The back of a robot's head wants a cover. In front, a dark visor ends in an upright oval seam, 237 mm high and 162 mm wide. Take the seam's plane and, on its upright centreline, the point 117 mm below its top as datum.

A 3 mm plate that carries the cameras has its rear face 7 mm behind the seam, with 3.4 mm holes at 58 mm to each side, 55 up, and 47 to each side, 62 down. M3 screws from behind go through your part and the plate into the visor, and so hold all three.

The head nods on a ball of about 41 mm radius, centred 50 mm behind the datum and 24 below. The neck leaves it downward and backward. A funnel-shaped liner, 90 mm across at the ball and opening backward and 25 degrees down, is bonded into your part and closes the gap. Its outside is an oval that widens evenly, from 90 mm wide and 92 high at the ball's centre to 94 wide and 126 high 38 mm further along its axis.

Keep it light, since the nodding drive gives only 3 N m. Owners will touch it. 200 a year.

Lightness and a smooth double curve point to a thin moulding: ABS, 2 mm thick, from an aluminium tool that serves 200 a year. The shell reaches 113 mm behind the seam. It narrows backward by 1 degree, so it draws off the core in one direction, and the painted surface hides the gate.

Four bosses run forward from the rear wall to the camera plate. The screw heads sit deep inside them, on a 3 mm floor right at the plate. A 10 mm screw then passes floor and plate and still has 4 mm for the visor's thread, and the long wall of the boss isn't squeezed. The bosses taper by 0.6 degrees for release and have rounded roots.

The opening for the neck is cut to the liner's outside plus 0.1 mm, which leaves room for glue. It looks back and down, so the neck can pass as the head nods, while the crown and sides stay closed.

The model, in CadQuery:

```python
"""Head shell."""

import math
import cadquery as cq

CLEAR, BUTTON_HEAD = 3.4, 5.7  # M3: clearance hole and head diameter
SHELL, SHELL_DRAFT, BOSS_DRAFT = 2, 1, 0.6
INSIDE_R = SHELL / 2  # the roots of the bosses are rounded
HEAD_AXIS = (50, -24)  # pitch axis in the head
HEAD_ROWS = [  # z, depth, half width, fullness
    (-120, 12, 6, 2),
    (-115, 37, 21, 2),
    (-104, 55, 38, 2.1),
    (-84, 70, 54, 2.2),
    (-48, 91, 70, 2.2),
    (-28, 101, 76, 2.2),
    (-8, 108, 79, 2.2),
    (22, 113, 81, 2.2),
    (57, 101, 76, 2.2),
    (85, 80, 62, 2.1),
    (103, 59, 44, 2),
    (114, 33, 21, 2),
    (117, 10, 6, 2),
]
NAPE_SLOPE = 25  # the head's opening looks back and down from the pitch axis
NAPE_THROAT, NAPE_MOUTH = 43, (38, 60, 45)  # its liner: radius round the neck's ball; distance from the axis, half length and half width of the mouth
HEAD_SCREWS = [(s * y, z) for y, z in ((58, 55), (47, -62)) for s in (-1, 1)]
FACE_PLATE_X = 4
FACE_PLATE_T = 3
BOSS_WALL = 1.9
BOSS_FLOOR = 3


def polar(r, angle):
    return r * math.cos(math.radians(angle)), r * math.sin(math.radians(angle))


def slope(angle):
    return math.tan(math.radians(angle))


def turned(points, at):
    """Revolves corners (radius, x) about the line along x through a point."""
    return cq.Workplane("ZX", origin=at).polyline(points).close().revolve(360, (0, 0, 0), (0, 1, 0))


def place_in(values, value):
    """How many of the rising values are not above the given one."""
    return sum(v <= value for v in values)


def flowing(rows, count=240):
    """Close rows on curves that pass through the given ones and never overshoot them."""
    steps = [math.hypot(b[0] - a[0], max(abs(v - u) for u, v in zip(a[1:3], b[1:3]))) for a, b in zip(rows, rows[1:])]
    rates = [[(v - u) / h for u, v in zip(a, b)] for a, b, h in zip(rows, rows[1:], steps)]
    slopes = [rates[0], *([2 * p * q / (p + q) if p * q > 0 else 0 for p, q in zip(a, b)] for a, b in zip(rates, rates[1:])), rates[-1]]
    run, out = [0], []
    for h in steps:
        run.append(run[-1] + h)
    for i in range(count + 1):
        k = min(place_in(run, run[-1] * i / count), len(steps)) - 1
        h, t = steps[k], (run[-1] * i / count - run[k]) / steps[k]
        weights = (1 + 2 * t) * (1 - t) ** 2, t * t * (3 - 2 * t), t * (1 - t) ** 2 * h, t * t * (t - 1) * h
        out.append([sum(w * v for w, v in zip(weights, four)) for four in zip(rows[k], rows[k + 1], slopes[k], slopes[k + 1])])
    return out


def head_body(wall=0, count=24):
    """A smooth solid along z through the head's rows, even about the seam; with a wall, the room in it.

    The draft narrows it toward +x.
    """
    fine = flowing(HEAD_ROWS)
    heights = [r[0] for r in fine]

    def row_at(z):
        k = min(max(place_in(heights, z), 1), len(fine) - 1)
        t = min(max((z - heights[k - 1]) / (heights[k] - heights[k - 1]), 0), 1)
        return [u + (v - u) * t for u, v in zip(fine[k - 1], fine[k])]

    def inside(z):
        near = [(row_at(z + dz), r) for r, dz in (polar(wall, a) for a in range(-85, 86, 5))]
        return z, min(q[1] - r for q, r in near), min(q[2] - r for q, r in near), row_at(z)[3]

    def section(z, depth, half, n):
        ways = [polar(1, 7.5 + 15 * k) for k in range(24)]
        reach = [(abs(c) ** n + abs(s) ** n) ** (-1 / n) for c, s in ways]
        unit = [(c * r, s * r) for (c, s), r in zip(ways, reach)]
        points = [cq.Vector(u * depth, v * (half - slope(SHELL_DRAFT) * depth * u), z) for u, v in unit]
        return cq.Wire.assembleEdges([cq.Edge.makeSpline(points, periodic=True, parameters=list(range(25)))])

    stations = fine[:: (len(fine) - 1) // count]
    if wall:
        low, high = heights[0] + wall, heights[-1] - wall
        stations = [inside(low + (r[0] - heights[0]) * (high - low) / (heights[-1] - heights[0])) for r in stations]
    return cq.Workplane(obj=cq.Solid.makeLoft([section(*r) for r in stations]))


def funnel(wall):
    """The outside of the nape's liner, from the pitch axis."""
    far, long, wide = NAPE_MOUTH
    throat = NAPE_THROAT + wall
    return (
        cq.Workplane(cq.Plane(NAPE_PLACE))
        .ellipse(throat + 1, throat)
        .workplane(offset=2 * far)
        .ellipse(throat + 2 * (long - NAPE_THROAT) + 1, throat + 2 * (wide - NAPE_THROAT))
        .loft(ruled=True)
    )


NAPE_PLACE = cq.Location((HEAD_AXIS[0], 0, HEAD_AXIS[1]), (0, 90 + NAPE_SLOPE, 0))  # in the head


def boss(point, length=90):
    r = BUTTON_HEAD / 2 + BOSS_WALL
    return turned([(0, 0), (r - 1.25, 0), (r, 2.5), (r + (length - 2.5) * slope(BOSS_DRAFT), length), (0, length)], point)


def sunk(point):
    seat = BUTTON_HEAD / 2 + 0.25
    return turned(
        [(0, -1), (CLEAR / 2, -1), (CLEAR / 2, BOSS_FLOOR), (seat, BOSS_FLOOR), (seat + 90 * slope(BOSS_DRAFT), 90), (0, 90)],
        point,
    )


HEAD_BOSSES = [(FACE_PLATE_X + FACE_PLATE_T, y, z) for y, z in HEAD_SCREWS]

# the room in the shell, with each boss left standing and its root rounded
room = head_body(SHELL)
for x, y, z in HEAD_BOSSES:
    root = cq.selectors.BoxSelector((42, y - 8, z - 8), (100, y + 8, z + 8))
    room = room.cut(boss((x, y, z))).edges(root).fillet(INSIDE_R)

# the back half, open at the nape
back = cq.Workplane("YZ", origin=(0.1, 0, 0)).rect(300, 300).extrude(150)
shell = head_body().cut(room).intersect(back).cut(funnel(SHELL + 0.1))
for point in HEAD_BOSSES:
    shell = shell.cut(sunk(point))

result = shell
```
